Lower half of a robot mower's watertight body; 50,000 a year. Datum: ground under the rear axle's middle, nose −y, mm.

- Wheel motors, 42 across: axis y0 z110, mounts at x±128, screws ±26 square. Wheel load 66 N at x±171, tripled by shocks.
- Battery: bay 132x70 about (0,74), roof z116; plug M12 (56.5,74); strap screws (±74,74), z73; hatch face z62, screws x0,±80 y27,119.
- Cutter sweeps to z83, y−260 to −34. Bellows hole Ø96 at (0,−152), six screws on Ø126.
- Rods Ø10 (±36,−86), from z126.5, cutter's lower stop z138; lift screw Ø8 (0,−72), from z128.
- Caster carriers, face z123: (±104,−251),(±87,−317),(±95,−369).
- Heat sink opening 86x90 about (0,−313); screws (±49,−369),(±57,−345),(±59,−281),(±49,−257).
- Service hole x−95…−81, y−293…−278; screws (−85,−302),(−95,−269).
- Main board z138: (±66,−356),(±66,−236). Lift sensors (±89,−340), z155.5.
- Cover, z162: pins (±125,−86); screws (±30,−385.5),(±119,−295),(±125,−210),(±125,−130),(±125,±52),(±85,138).
- Rubber feet (±139,95), z179.5.
- Bumper's stops: x±20,±55, y142, z76–100; 107 N.
- Hose jets.

The body needs two depths. Behind y −31 a sump drops to z 62 to hold the battery and the low wheel motors. Ahead of it the floor stays at z 123, clear of the cutter and level with the caster carriers.

It is one moulding in PP-GF30 with 4 mm walls, so the only long joint is at the rim. The cavity forms the outside from below and the core the inside. The motor flanges face sideways, so a slide on each side forms the flange, bore and screw holes.

A wheel's 66 N acts 43 mm outside the flange. Shared by two screws 52 mm from the other pair, that is 66 x 43 / 52 / 2 = 27 N each, or 82 N in a shock. Ribs tie the screw bosses to the flange.

The rim has a groove 3.4 wide and 2.5 deep for a seal, with the cover's screws outside it. For the rods and the cover's pins, the left hole is round and the right one a slot, so their spacing needn't be held closely. Four tall ribs at the tail take the bumper's push.

The front pair of carrier screws, at (±95, −369), needs a lug on each carrier. The plate alone ends on a line from (±67, −300) to (±100, −376), which leaves the screw's centre 1.8 mm outside it, and the 8 mm head catches the edge by 2.2 mm at most. That doesn't hold, so the carriers' designer is asked for a lug of 7 mm radius round that screw, as thick as the plate. It reaches 3 mm past the head and stays 4.8 mm clear of the rib under the floor at x ±82, so the holes and ribs here suit it.

The part in CadQuery (millimetres):

```python
"""Tub."""

import math
import cadquery as cq

SIDES = (1, -1)
WALL = 3.5
LEAST_DRAFT = 0.6
DRAFT = 1
BOARD_SCREW, SMALL_SCREW, SHORT_SCREW, CASE_SCREW, HEAVY_SCREW = (3, 8), (2.9, 9.5), (3.5, 9.5), (3.5, 13), (4.2, 16)
BUSH_FLANGE_T = 1
PEDESTAL_H = 20
REAR_FOOT = (139, 95)
BEAM_Z = (76, 100)
BUTTRESSES = (20, 55)
TUB_T = 4
TUB_PLAN = [(104, -380, 22), (118, -230, 200), (118, 131, 16)]
RIM_Z, FLANGE_W, SEAL_GROOVE = 162, 12, 2.5
FLANGE_Z = RIM_Z - SEAL_GROOVE - WALL
FLOOR_Z, SUMP_Z, SUMP_FRONT, SUMP_R = 123, 62, -31, 34
RAIL = (96, 114, -29, 53, 56)  # x from, x to, y from, y to, underside
WELL_AT, WELL_D = (99, 72), 13
COVER_SCREWS = [(30, -385.5), (119, -295), (125, -210), (125, -130), (125, -52), (125, 52), (85, 138)]
COVER_PILOT = (125, -86)
COVER_PILOT_D = 5
SLOT_PLAY = 0.5
BAY_Y, BAY_HALF, BAY_LEDGE_HALF, BAY_LEDGE_Z, BAY_TOP = (39, 109), 66, 81, 73, 116
PACK = (-65.7, 47, 39.3, 108.7, 41)  # x from, x to, y from, y to, height
STRAP_X = 74
PLUG_AT = (56.5, 74)
PLUG_THREAD = 12
PLUG_FLAT = 11
HATCH_SCREWS = [(x, y) for x in (-80, 0, 80) for y in (27, 119)]
MODULE_SCREWS = [(-85, -302), (-95, -269)]
MODULE_HOLE = (-95, -81, -293, -278)
SINK_SCREWS = [(49, -369), (57, -345), (59, -281), (49, -257)]
SINK_HOLE = (43, -358, -268)
MAIN_Z = 138
MAIN_SCREWS = [(66, -356), (66, -236)]
HALL_SCREW_X = -8
HALL_PEG = (-1, 5)
LIFT_HALL = (89, -340)
LIFT_HALL_Z = 155.5
WHEEL_R = 110
GEARMOTOR_D = 42
MOUNT_X = 128
MOUNT_SCREW = 26
CARRIER_SCREWS = [(104, -251), (87, -317), (95, -369)]
DISC_Y = -152
CUT_RANGE = 30
BOOT_HOLE_R = 48
BOOT_SCREW_R = 63
ROD_AT, ROD_D, ROD_Z, SLEEVE_Z = (36, -86), 10, (126.5, 224), (154, 197)
KNOB_Y = -72
LEAD_JOURNAL = 8
LEAD_Z = (128, 135, 215.7, 240)


def tan(degrees):
    return math.tan(math.radians(degrees))


def polar(r, degrees, about=(0, 0)):
    return about[0] + r * math.cos(math.radians(degrees)), about[1] + r * math.sin(math.radians(degrees))


def both(points):
    """The places on the left, and their mirror images on the right."""
    return [(s * p[0], *p[1:]) for p in points for s in (SIDES if p[0] else (1,))]


def mirrored(corners, side):
    return list(corners) if side > 0 else [(-p[0], *p[1:]) for p in reversed(corners)]


def outline(corners, z=0.0, inset=0.0):
    """A closed outline at height z through corners (x, y, radius), counter-clockwise, moved inward by inset."""
    arcs = []
    for before, (x, y, r), after in zip(corners[-1:] + corners[:-1], corners, corners[1:] + corners[:1]):
        at = cq.Vector(x, y, z)
        u = (at - cq.Vector(before[0], before[1], z)).normalized()
        v = (cq.Vector(after[0], after[1], z) - at).normalized()
        turn = math.atan2(u.cross(v).z, u.dot(v))
        inward = cq.Vector(-u.y - v.y, u.x + v.x, 0).normalized()
        at = at + inward * (inset / math.cos(turn / 2))
        r = max(r - math.copysign(1, turn) * inset, 0.3)
        leg, rise = r * abs(math.tan(turn / 2)), math.copysign(r / math.cos(turn / 2) - r, turn)
        arcs.append((at - u * leg, at + inward * rise, at + v * leg))
    edges = []
    for a, b in zip(arcs, arcs[1:] + arcs[:1]):
        edges += [cq.Edge.makeThreePointArc(*a), cq.Edge.makeLine(a[2], b[0])]
    return cq.Wire.assembleEdges(edges)


def whole(half):
    """A symmetric outline's corners, from those of its left half, nose first."""
    return list(half) + mirrored(half, -1)


def oblong(x0, x1, y0, y1, r):
    return [(x1, y0, r), (x1, y1, r), (x0, y1, r), (x0, y0, r)]


def stack(*outlines):
    return cq.Solid.makeLoft(list(outlines), True)


def prism(corners, z0, z1, inset=0.0, draft=0.0):
    """The outline drawn from z0 to z1; it narrows on the way by draft."""
    if not draft:
        return cq.Solid.extrudeLinear(cq.Face.makeFromWires(outline(corners, z0, inset)), cq.Vector(0, 0, z1 - z0))
    return stack(outline(corners, z0, inset), outline(corners, z1, inset + abs(z1 - z0) * tan(draft)))


def post(at, d, z0, z1, draft=0.0):
    """A round post, d across at z0; it widens toward z1 by draft."""
    base, way, high = cq.Vector(at[0], at[1], z0), cq.Vector(0, 0, math.copysign(1, z1 - z0)), abs(z1 - z0)
    if draft:
        return cq.Solid.makeCone(d / 2, d / 2 + high * tan(draft), high, base, way)
    return cq.Solid.makeCylinder(d / 2, high, base, way)


def turned(profile, at=(0, 0)):
    """The profile (r, z) revolved about an upright axis."""
    return cq.Workplane("XZ", origin=(at[0], at[1], 0)).polyline(profile).close().revolve().val()


def bore(at, d, mouth, end, lead=0.4, draft=0.0):
    """A hole from its mouth to its end, with a lead-in."""
    way = math.copysign(1, end - mouth)
    return turned([(0, mouth), (d / 2 + lead, mouth), (d / 2, mouth + way * lead), (d / 2 - abs(end - mouth) * tan(draft), end), (0, end)], at)


def slot_bore(at, d, mouth, end, lead):
    """A bore that is a slot along x, with a lead-in."""
    (x, y), r = at[:2], d / 2
    plan = oblong(x - r - SLOT_PLAY, x + r + SLOT_PLAY, y - r, y + r, r - 0.05)
    return stack(outline(plan, mouth, -lead), outline(plan, mouth + math.copysign(lead, end - mouth)), outline(plan, end))


def locating_bores(at, d, mouth, end, lead):
    """A round bore on the left and a slot on the right, so that their distance needn't be held."""
    return [bore(at, d, mouth, end, lead), slot_bore((-at[0], at[1]), d, mouth, end, lead)]


def pedestal(at, z):
    """The hollow pedestal of a rubber foot on a plate whose upper face is z, its hollow, and its screw's hole."""
    top = z + PEDESTAL_H
    return post(at, 14.4, top, z - 1, DRAFT), post(at, 9, top - WALL, z - WALL - 1, DRAFT), post(at, 4.5, top - WALL - 1, top + 1)


def boss(at, screw, tip, root):
    """A boss for a thread-forming screw."""
    return post(at, round(screw[0] * 4.2) / 2, tip, root, DRAFT)


def cored(at, d, seat, mouth, end, lead=0.3):
    """A hole that is straight as deep as it grips, and drafted from there to its end."""
    way, rest = math.copysign(1, end - mouth), abs(end - mouth) - seat
    return turned([(0, mouth), (d / 2 + lead, mouth), (d / 2, mouth + way * lead), (d / 2, mouth + way * seat), (d / 2 - rest * tan(LEAST_DRAFT), end), (0, end)], at)


def pilot(at, screw, mouth, end):
    d = round(0.8 * screw[0], 1)
    return cored(at, d, screw[1] - WALL, mouth, end) if abs(end - mouth) > screw[1] else bore(at, d, mouth, end, 0.3)


def rib(a, b, thick, root, tip, draft=LEAST_DRAFT):
    """A drafted rib from a to b; it is `thick` at its root."""
    a, b = cq.Vector(*a), cq.Vector(*b)
    along = (b - a).normalized()
    across = cq.Vector(-along.y, along.x, 0)

    def edge(z, less):
        start, end, side = a + along * less, b - along * less, across * (thick / 2 - less)
        up = cq.Vector(0, 0, z)
        return cq.Wire.makePolygon([p + up for p in (start - side, end - side, end + side, start + side)], close=True)

    return stack(edge(root, 0), edge(tip, abs(tip - root) * tan(draft)))


def one(shape):
    """The largest solid of a result."""
    return max(shape.Solids(), key=lambda s: s.Volume())


def circle_of(r, count, start=0, about=(0, 0)):
    return [polar(r, start + 360 * k / count, about) for k in range(count)]


def d_shape(d, flat, z0, z1):
    """A shaft with a flat toward +x."""
    beyond = cq.Workplane("XY", origin=(flat - d / 2, 0, z0)).box(d, 2 * d, z1 - z0, centered=(False, True, False))
    return cq.Workplane("XY", origin=(0, 0, z0)).circle(d / 2).extrude(z1 - z0).cut(beyond).val()


AXLE = cq.Plane(origin=(0, 0, WHEEL_R), xDir=(0, 1, 0), normal=(1, 0, 0))  # on the rear axle, looking to the left
MOUNT_BOLTS = [(a * MOUNT_SCREW, b * MOUNT_SCREW) for a in SIDES for b in SIDES]
BOOT_SCREWS = circle_of(BOOT_SCREW_R, 6, 0, (0, DISC_Y))
TUB_FLOOR = FLOOR_Z + TUB_T
SEAT_ROOT = 115.5
TUB_HALLS = [cq.Location((s * LIFT_HALL[0], LIFT_HALL[1], LIFT_HALL_Z), (0, 0, 1), 90 - 90 * s) for s in SIDES]


def spot(place, x, y, z=0.0):
    return (place * cq.Location((x, y, z))).toTuple()[0]


def hall_seats(places, root):
    """A screw boss and a peg for each Hall board, and the bosses' holes. root: how far they reach from the board."""
    posts = [boss((HALL_SCREW_X, 0), BOARD_SCREW, 0, -root), post(HALL_PEG, 4, 0, -root, DRAFT), post(HALL_PEG, 2, 0, 2.2)]
    return [s.moved(p) for p in places for s in posts], [pilot((HALL_SCREW_X, 0), BOARD_SCREW, 0, -7.1).moved(p) for p in places]


def tub_body(depth):
    """The tub as a solid, at a depth under its outer face."""
    front, low, r = SUMP_FRONT + depth, SUMP_Z + depth, SUMP_R - depth
    side_view = [(front - 0.6, FLOOR_Z + depth, 0.5), (front + 0.4, low, r), (200, low, 1), (200, 220, 1), (-450, 220, 1), (-450, FLOOR_Z + depth, 1)]
    top = RIM_Z + depth
    side = prism(side_view, -150, 150).moved(cq.Location(cq.Plane.named("YZ")))
    body = one(prism(whole(TUB_PLAN), top, 50, depth - depth * tan(DRAFT), DRAFT).intersect(side))
    x0, x1, y0, y1, z = RAIL
    body = one(body.fuse(*(prism(mirrored(oblong(x0, x1, y0, y1, 4), s), 100, z + depth, depth, LEAST_DRAFT) for s in SIDES)))
    ledge = prism(oblong(-BAY_LEDGE_HALF, BAY_LEDGE_HALF, *BAY_Y, 6), 55, BAY_LEDGE_Z + depth, -depth - 1, DRAFT)
    pocket = prism(oblong(-BAY_HALF, BAY_HALF, *BAY_Y, 6), 55, BAY_TOP + depth, -depth - 1, DRAFT)
    return one(body.cut(one(ledge.fuse(pocket)), *(post(p, WELL_D + 2 * depth, 55, 80 + depth, -DRAFT) for p in both([WELL_AT]))))


def motor_seat():
    """The ribbed flange that carries a wheel motor, its bore and its screw holes; a slide draws them."""
    root, r = SEAT_ROOT, MOUNT_SCREW
    solids = [post((0, 0), 52, MOUNT_X, root, DRAFT)] + [boss(p, HEAVY_SCREW, MOUNT_X, root) for p in MOUNT_BOLTS]
    solids += [rib((a * r, -r), (a * r, r), 2.6, root, MOUNT_X - 4) for a in (1.1, -1.1)] + [rib((-r, a * r), (r, a * r), 2.6, root, MOUNT_X - 4) for a in (1.1, -1.1)]
    solids += [rib((x * 0.66, y * 0.66), (x * 0.93, y * 0.93), 2.6, root, MOUNT_X - 4.5) for x, y in MOUNT_BOLTS]
    return solids, [bore((0, 0), GEARMOTOR_D + 2.2, MOUNT_X, 111, 0.4, DRAFT)] + [pilot(p, HEAVY_SCREW, MOUNT_X, root) for p in MOUNT_BOLTS]


def on_axle(solids):
    return [s.moved(cq.Location((0, 0, 0), (0, 0, 1), turn) * cq.Location(AXLE)) for s in solids for turn in (0, 180)]


SINK_MOUTH = oblong(-SINK_HOLE[0], SINK_HOLE[0], *SINK_HOLE[1:], 6)

plan, top = whole(TUB_PLAN), FLANGE_Z + WALL
inside = TUB_FLOOR - 1
seat, seat_holes = motor_seat()
foot_plates = [prism(mirrored([(REAR_FOOT[0] + 8, REAR_FOOT[1] - 8, 7.5), (REAR_FOOT[0] + 8, REAR_FOOT[1] + 8, 7.5), (122, REAR_FOOT[1] + 14, 1), (122, REAR_FOOT[1] - 14, 1)], s), FLANGE_Z, top) for s in SIDES]
groove = prism(plan, top, RIM_Z + 1, -1.4).cut(prism(plan, top, RIM_Z + 1, 2))
tub = (
    cq.Workplane(obj=tub_body(0))
    .union(cq.Workplane(obj=prism(plan, FLANGE_Z, top, -FLANGE_W)))
    .union(cq.Workplane().add(foot_plates))
    .union(cq.Workplane(obj=prism(plan, top - 1, RIM_Z, -2.9)))
    .cut(cq.Workplane(obj=tub_body(TUB_T)))
    .cut(cq.Workplane(obj=one(groove)))  # the seal's groove
    .union(cq.Workplane().add(on_axle(seat)))
)

# Screw bosses, seats and ribs
raised = [post(p, 7.5, RIM_Z, FLANGE_Z + 1) for p in both(COVER_SCREWS)] + [boss(p, CASE_SCREW, RIM_Z - 15, FLANGE_Z + 1) for p in both(COVER_SCREWS)]
upward = [(p, CASE_SCREW, FLOOR_Z, 12) for p in BOOT_SCREWS] + [(p, CASE_SCREW, FLOOR_Z, 11) for p in MODULE_SCREWS]
upward += [(p, CASE_SCREW, FLOOR_Z, 9) for p in both(SINK_SCREWS)]
upward += [(p, HEAVY_SCREW, FLOOR_Z, 14.5) for p in both(CARRIER_SCREWS)] + [(p, CASE_SCREW, SUMP_Z, 11) for p in HATCH_SCREWS]
upward += [((s * STRAP_X, sum(BAY_Y) / 2), SHORT_SCREW, BAY_LEDGE_Z, 9.5) for s in SIDES]
raised += [boss(p, screw, z + deep + 2, z + TUB_T - 1) for p, screw, z, deep in upward]
raised += [boss(p, SMALL_SCREW, MAIN_Z, inside) for p in both(MAIN_SCREWS)]
raised += [post(p, 15, SLEEVE_Z[0] - BUSH_FLANGE_T - CUT_RANGE / 2, inside, DRAFT) for p in both([ROD_AT])] + [post((0, KNOB_Y), 15, LEAD_Z[1] - 0.3, inside, DRAFT)]
raised += [rib((-112, y), (112, y), 2.4, inside, TUB_FLOOR + 8) for y in (-222, -50)] + [rib((x, -220.5), (x, -51.5), 2.4, inside, TUB_FLOOR + 7) for x in (-78, 78)]
raised += [rib((x, -376), (x, -390.5), 2.2, FLANGE_Z + 1, FLOOR_Z + 10) for x in (-70, 0, 70)]
raised += [rib((x, y), (x, y + 38), 2.4, SUMP_Z + TUB_T - 1, SUMP_Z + 20) for x, y in both([(22, -4), (66, -4)])]
raised += [rib((s * 105, y), (s * 115, y), 2.4, inside, RIM_Z - 4) for s in SIDES for y in (-190, -160, -100, -70)]
raised += [rib((PACK[1] + 0.3, y), (BAY_HALF + 2, y), 2.4, BAY_TOP + 1, BAY_TOP - 16) for y in (BAY_Y[0] + 12, BAY_Y[1] - 12)]  # they locate the battery
raised += [rib((x, y - 5), (x, y + 5), 2.8, inside, RIM_Z + 6) for x, y in both([(54, -185), (54, -115)])]  # they keep the cables off the motor cup
hall_posts, hall_holes = hall_seats(TUB_HALLS, LIFT_HALL_Z - inside)
raised += [post(p, 9, RIM_Z, FLANGE_Z + 1) for p in both([COVER_PILOT])]
feet = [pedestal(p, top) for p in both([REAR_FOOT])]
# Ribs under the nose, and buttresses at the tail
raised += [rib((s * a[0], a[1]), (s * b[0], b[1]), 2.4, FLOOR_Z + 1, FLOOR_Z - 4) for a, b in (((82, -377), (82, -348)), ((65, -351), (82, -351)), ((58, -376), (82, -376))) for s in SIDES]
raised += [one(post(p, 8, FLOOR_Z - 4, FLOOR_Z + 1, DRAFT).cut(post(p, 4, FLOOR_Z - 5, FLOOR_Z + 2, -DRAFT))) for p in both([(64, -322)])]
tail = TUB_PLAN[-1][1]
raised += [rib((s * x, tail - 3.4), (s * x, tail + FLANGE_W - 0.1), 3.4, FLANGE_Z + 1, BEAM_Z[0] - 4) for x in BUTTRESSES for s in SIDES]
tub = tub.union(cq.Workplane().add(raised + hall_posts + [foot[0] for foot in feet]))

holes = [pilot(p, CASE_SCREW, RIM_Z, RIM_Z - 12.5) for p in both(COVER_SCREWS)] + [pilot(p, screw, z, z + deep) for p, screw, z, deep in upward]
holes += [pilot(p, SMALL_SCREW, MAIN_Z, TUB_FLOOR) for p in both(MAIN_SCREWS)] + [s for foot in feet for s in foot[1:]]
holes += locating_bores(COVER_PILOT, COVER_PILOT_D + 0.1, RIM_Z, FLANGE_Z - 1, 0.6) + [post(spot(p, HALL_SCREW_X, 0), 3.6, FLOOR_Z - 1, LIFT_HALL_Z - 10, -LEAST_DRAFT) for p in TUB_HALLS]
holes += locating_bores(ROD_AT, ROD_D + 0.1, SLEEVE_Z[0] - BUSH_FLANGE_T - CUT_RANGE / 2, ROD_Z[0], 0.6) + [bore((0, KNOB_Y), LEAD_JOURNAL + 0.2, LEAD_Z[1] - 0.3, LEAD_Z[0])]
holes += [prism(o, FLOOR_Z - 1, TUB_FLOOR + 1, 0, DRAFT) for o in (SINK_MOUTH, oblong(*MODULE_HOLE, 3))]
holes += [post((0, DISC_Y), 2 * BOOT_HOLE_R, FLOOR_Z - 1, TUB_FLOOR + 1, DRAFT), d_shape(PLUG_THREAD + 0.2, PLUG_FLAT + 0.2, BAY_TOP - 1, BAY_TOP + TUB_T + 1).moved(cq.Location((*PLUG_AT, 0)))]
tub = tub.cut(cq.Workplane().add(holes + hall_holes + on_axle(seat_holes)))

result = tub
```
